Eight MOSFETs switch the minus side of our battery's output, at up to 100 A. Their heat comes through the circuit board, and your part leads it on to a finned casting.

The MOSFETs form two banks, one on each side of a centre line and each 48 mm long. On that line the casting has a machined land, 5 mm wide and 48 mm long, parallel to the board and 5.125 mm from it. It has two tapped M3 holes, 12 mm each side of its middle.

Between board and part goes a soft silicone pad, 22 × 50 mm and 1.5 mm thick, which should be pressed to 1.125 mm. The pad also insulates: the board's copper is up to 57 V from the earthed casting. Nothing may cut the pad, and no metal may reach past its edge. There is no forced air. Plan for 4,000 a year.

Heat arrives over a wide field and leaves through a land only 5 mm wide, so the part must conduct well sideways. A plain block of 6063 does that. It is sawn from extruded flat bar and drilled in a jig.

The gap sets the thickness: 5.125 − 1.125 = 4 mm. The block is 48 mm long, like the banks, and 20 mm wide, so the pad overlaps it by 1 mm all round. From its long edge to the land is 7.5 mm. At about 200 W/m K that costs 0.0075 / (200 × 0.004 × 0.048) = 0.2 K for each watt entering at that edge. In steel it would be about 0.8 K.

Two M3 screws hold it to the land. Their countersinks, 7 mm across, open towards the board and put the heads just below the surface, where they can't press into the pad.  All edges are deburred for the pad's sake.

CAD program (FreeCAD, mm):

```python
"""Return spreader."""

import FreeCAD as App
import Part
from FreeCAD import Vector

SPREADER_T = 4
SPREADER_SINK = 7
FET_PITCH = 12
BANK_L = 4 * FET_PITCH
RETURN_W = 20
RETURN_HOLES = [(0, s * FET_PITCH) for s in (-1, 1)]
M3_HOLE = 3.4


def spreader(length, width, thickness, holes):
    """A length of flat bar. z = 0 faces the board, and the screws' heads lie under it."""
    bar = Part.makeBox(length, width, thickness, Vector(-length / 2, -width / 2, 0))
    sink_r = SPREADER_SINK / 2
    for x, y in holes:
        at = Vector(x, y, 0)
        bar = bar.cut(Part.makeCylinder(M3_HOLE / 2, thickness, at))
        # a 90 degree countersink is as deep as its radius
        bar = bar.cut(Part.makeCone(sink_r, 0, sink_r, at))
    return bar


RETURN_SPREADER = (RETURN_W, BANK_L, SPREADER_T, RETURN_HOLES)

result = spreader(*RETURN_SPREADER)
Part.show(result)
```
